- Closes the opening in the top deck of a tray former, beside the blank hopper, so that nobody can reach down into the moving parts.
- The opening lies between welded tubes and is 266.6 x 1,349.2 mm. Weld tolerance is 1 to 2 mm.
- Eight tabs with M6 threads stick out from the tubes; their upper faces lie 4.76 mm below the tubes' tops. From the opening's centre, the threads are at (0, ±660.6), (±119.3, 0) and (±119.3, ±385) mm.
- Operators put tools and blanks down on it and lean on it: 250 N anywhere.
- One person must be able to lift it out.
- 25 a year.

A flat sheet is enough here, and the tabs set its thickness: 4.76 mm brings it flush with the tubes, and only the screws and their washers stand proud.

I choose 6061 aluminium. The plate then weighs about 4.5 kg, where steel would weigh 13 kg. With 250 N midway between tabs that are 385 mm apart, the stress is about 24 MPa (24,100 N mm / 984 mm³), and perhaps twice that at a free edge. The alloy yields at about 275 MPa.

It measures 260.6 x 1,343.2 mm, which leaves 3 mm all round for the frame's weld tolerance and the paint. The eight holes are 10.5 mm for M6 screws, so each tab may be 2.2 mm off. A welded tab can be 2 mm off; holes of 9.5 mm would allow only 1.7 mm, about 0.3 mm short, and a screw might then miss its thread. Washers 17 mm wide cover the holes even then: they reach 8.5 mm from the screw, and the hole's far edge is at most 7.5 mm away. Corners are rounded to 10 mm.

The laser cuts outline and holes in one go, and powder coat finishes it.

CAD program (OpenSCAD, mm):

```openscad
// Right deck plate.

$fn = 96;
eps = 0.1;

BOTH = [-1, 1];
THIN = 4.76;
HALF = 990.6;
POST = 101.6;
TUBE = 50.8;
OPENING = HALF - POST;
DECK_RAIL_Y = 700;
DECK_CROSS_X = 597;
PANE_GAP = 3;
TAB_HOLE = 14;
PANEL_HOLE = 10.5;  // an M6 screw still finds its thread in a tab welded 2 mm off

// width, height, x of the screws along the ends, y of the screws up the sides
DECK = [OPENING - DECK_CROSS_X - TUBE / 2, 2 * DECK_RAIL_Y - TUBE, [0], [-385, 0, 385]];

// Where the screws of a fixed panel are.
function tab_places(panel) = [
    for (x = panel[2], s = BOTH) [x, s * (panel[1] / 2 - TAB_HOLE)],
    for (y = panel[3], s = BOTH) [s * (panel[0] / 2 - TAB_HOLE), y]
];

module rounded_rectangle(w, h, r) {
    offset(r = r)
        square([w - 2 * r, h - 2 * r], center = true);
}

module fixed_panel(panel) {
    difference() {
        linear_extrude(THIN)
            rounded_rectangle(panel[0] - 2 * PANE_GAP, panel[1] - 2 * PANE_GAP, 10);
        for (p = tab_places(panel))
            translate([p[0], p[1], -eps])
                cylinder(d = PANEL_HOLE, h = THIN + 2 * eps);
    }
}

fixed_panel(DECK);
```
